This housing forms the middle of a cleaning robot's dock. It hides pumps and hoses, and the robot backs into it. Datum: back wall y = 0, forward negative, floor z = 0, middle x = 0.

- Base below: 364 wide, reaching y −266. Its top is flat at z 53 from the back wall to y −104.5, then falls forward at 10.3°.
- Deck above: 3 thick, top at z 232. Posts at x ±160, y −25 and −116 carry its weight to the base.
- Robot: 340 across, parked with its centre at y −273.
- A separate panel, 236 wide at z 53 and 239 at z 202, closes the rear of the recess.
- A trim band takes over above z 202, ahead of y −156.
- A separate ceiling, 3 thick, covers the recess, its underside at z 202.
- A comb passes over the base at x ±78 to ±135 and needs 6 mm of height.
- Rear access for plugging leads: cover 215 × 115 × 1.5 with a 209 × 109 plug, centred at z 145.
- A blower inside draws room air from the left.

Damp room; 150,000 a year.

The posts carry the weight, so the column only has to enclose, guide and stay stiff. It is moulded in ABS with 3 mm walls that lean in 0.5° for draft.

The recess is round, about 174 mm in radius and centred at y −271, which leaves some 4 mm at the robot's sides. Low cheeks run forward to y −263. Their tops slope at 10.3°, parallel to the base, and a 4 mm cove blends the column's front corners into them.

The lower edge follows the base, so the mould parts along that slope. It is raised 6.6 mm where the comb passes. A rebate half the wall wide takes the deck's edge, and the wall stops at z 202 for the band, as the recess's does for the ceiling.

The recess widens upward, so the mould's upper half forms it. Side cores form the rear opening with its 1.5 mm rebate, and the left vent. The vent has 55 slots of 5.2 × 1.9 mm, small enough to hide what lies behind.

The model, in CadQuery:

```python
"""Column."""

import math
import cadquery as cq

DRAFT = 0.5
LEAN = math.tan(math.radians(DRAFT))
WALL = 3
SHUT_OFF = 4  # the lean of an edge at which the mould's halves shut on each other


def tan(a):
    return math.tan(math.radians(a))


HALF_WIDTH, BACK_R = 182, 18
BAY_Z = 202
DECK_Z = 232
BAND_END_Y, COLUMN_Y, COLUMN_R = -156, -188, 28
CHEEK_Y, CHEEK_Z, SLOPE = -263, 87, 10.3
PLINTH_Z = 53
KNEE_Y = -104.5
BAY_CENTRE_Y, BAY_R, PANEL_X = -271, 173, 118
VENT_Y, VENT_Z, SLOT_PITCH = -66, 160, (7.6, 4)
TROUGH_BACK = (148, -105)
RAIL_X = 134
COMB_ROOM = 6.6
SERVICE = (210, 110, 145)


def block(x0, x1, y0, y1, z0, z1):
    return cq.Workplane(origin=(x0, y0, z0)).box(x1 - x0, y1 - y0, z1 - z0, centered=False)


def across(*corners):
    """A (y, z) polygon drawn right across the dock."""
    return cq.Workplane("YZ").polyline(corners).close().extrude(250, both=True)


def grille(y, z, columns, rows):
    """Staggered rows of air slots."""
    along, up = SLOT_PITCH
    spots = [(y + along * (c - (columns - 1 - r % 2) / 2), z + up * (r - (rows - 1) / 2)) for r in range(rows) for c in range(columns - r % 2)]
    return cq.Workplane("YZ", origin=(-190, 0, 0)).pushPoints(spots).slot2D(5.2, 1.9).extrude(20)


def side_x(z):
    return HALF_WIDTH - LEAN * z


def plinth_z(y):
    return PLINTH_Z - max(KNEE_Y - y, 0) * tan(SLOPE)


def leaning(front, r, z0, z1, inward=0):
    """A stretch of the dock's wall, which leans in by the draft from the floor to the top."""
    by = inward + LEAN * z0
    plan = (
        cq.Sketch()
        .push([(0, front / 2)])
        .rect(2 * (HALF_WIDTH - by), -front - 2 * by)
        .reset()
        .vertices("<Y")
        .fillet(r - by)
        .reset()
        .vertices(">Y")
        .fillet(BACK_R - by)
        .reset()
    )
    return cq.Workplane(origin=(0, 0, z0)).placeSketch(plan).extrude(z1 - z0, taper=DRAFT)


def under(*line):
    """All that lies below a line of (y, z) points, right across the dock."""
    return across((line[0][0], -20), *line, (line[-1][0], -20))


def under_plinth(lift=0):
    return under((-300, plinth_z(-300) + lift), (KNEE_Y, PLINTH_Z + lift), (40, PLINTH_Z + lift))


def bay(z0, z1, wider=0):
    """The round bay in which the robot parks."""
    r = BAY_R + wider
    return cq.Workplane(obj=cq.Solid.makeCone(r + LEAN * z0, r + LEAN * z1, z1 - z0, cq.Vector(0, BAY_CENTRE_Y, z0)))


def below_ledge(drop):
    return under((-280, CHEEK_Z - 17 * tan(SLOPE) - drop), (-140, CHEEK_Z + 123 * tan(SLOPE) - drop))


def column_room():
    return (
        leaning(COLUMN_Y, COLUMN_R, 10, DECK_Z - WALL, WALL)
        .union(leaning(CHEEK_Y, 4, 10, 110, WALL).intersect(below_ledge(WALL)))
        .cut(bay(5, 240, WALL).intersect(block(-200, 200, -232, 0, 0, 250)), clean=False)
    )


SERVICE_AT = cq.Plane(origin=(0, -LEAN * SERVICE[2], SERVICE[2]), xDir=(-1, 0, 0), normal=(0, 1, LEAN))  # on the column's back, z outward


def service_cut(w, h, r, depth):
    outline = cq.Sketch().rect(w, h).vertices().fillet(r).reset()
    return cq.Workplane(SERVICE_AT).workplane(offset=-depth).placeSketch(outline).extrude(depth + 1)


def comb_way():
    """The gap under the bay's wall, through which the comb runs."""
    x0, x1, y0, y1 = 78, RAIL_X + 1, -200, TROUGH_BACK[1] - 2
    gaps = (
        cq.Workplane(origin=(0, 0, 20))
        .pushPoints([(side * (x0 + x1) / 2, (y0 + y1) / 2) for side in (1, -1)])
        .rect(x1 - x0, y1 - y0)
        .extrude(50, taper=1)
    )
    return gaps.intersect(under_plinth(COMB_ROOM))


def ledge_blend():
    """The cove in which each corner of the column stands on its cheek."""
    r, y = COLUMN_R - 1.5, COLUMN_Y + COLUMN_R
    cove = (
        cq.Workplane("XZ")
        .moveTo(r - 1, -1)
        .lineTo(r + 4.2, -1)
        .lineTo(r + 4.2, -0.1)
        .lineTo(r + 4, -0.1)
        .tangentArcPoint((r, 3.9), relative=False)
        .lineTo(r, 4.2)
        .lineTo(r - 1, 4.2)
        .close()
        .revolve(360, (0, 0, 0), (0, 1, 0))
        .rotate((0, 0, 0), (0, 0, 1), 90)
        .rotate((0, 0, 0), (1, 0, 0), SLOPE)
        .translate((0, y, CHEEK_Z + (y - CHEEK_Y) * tan(SLOPE)))
    )
    x = HALF_WIDTH - COLUMN_R
    return (
        cove.translate((x, 0, 0))
        .union(cove.translate((-x, 0, 0)))
        .intersect(leaning(CHEEK_Y, 4, 15, 140))
        .intersect(block(-200, 200, -200, y, 0, 140))
    )


def panel_place():
    """The gap in the bay's wall that the back panel fills."""
    half = lambda z: PANEL_X + 2.1 - LEAN * (240 - z)
    return (
        cq.Workplane("ZX", origin=(0, -150, 0))
        .polyline([(10, -half(10)), (10, half(10)), (240, half(240)), (240, -half(240))])
        .close()
        .extrude(90, taper=1)
    )


def band_lap():
    """Behind the band's ends, the inner half of the column's wall leans back."""
    top = side_x(DECK_Z) - WALL / 2
    bottom = top - LEAN * (DECK_Z - BAY_Z)
    inner = (
        cq.Workplane("XZ")
        .polyline([(-bottom, BAY_Z), (bottom, BAY_Z), (top, DECK_Z), (-top, DECK_Z)])
        .close()
        .extrude(200)
    )
    return inner.intersect(across((BAND_END_Y, BAY_Z), (BAND_END_Y + (240 - BAY_Z) * tan(SHUT_OFF), 240), (-260, 240), (-260, BAY_Z)))


result = (
    leaning(COLUMN_Y, COLUMN_R, 15, DECK_Z)
    .union(leaning(CHEEK_Y, 4, 15, 110).intersect(below_ledge(0)))
    .union(ledge_blend())
    .cut(bay(5, 240), clean=False)
    .cut(column_room(), clean=False)
    .cut(under_plinth(), clean=False)
    .cut(block(-170, 170, -250, -60, BAY_Z, 250), clean=False)
    .cut(across((BAND_END_Y, BAY_Z), (BAND_END_Y + 0.3, 240), (-260, 240), (-260, BAY_Z)), clean=False)  # the band's place
    .cut(leaning(COLUMN_Y, COLUMN_R, DECK_Z - WALL, 240, WALL / 2), clean=False)  # rebate for the deck
    .cut(panel_place(), clean=False)
    .cut(band_lap(), clean=False)
    .cut(grille(VENT_Y, VENT_Z, 6, 10), clean=False)
    .cut(comb_way(), clean=False)
    .cut(service_cut(SERVICE[0], SERVICE[1], 6, 5), clean=False)
    .cut(service_cut(SERVICE[0] + 6, SERVICE[1] + 6, 9, 1.5), clean=False)
)
```
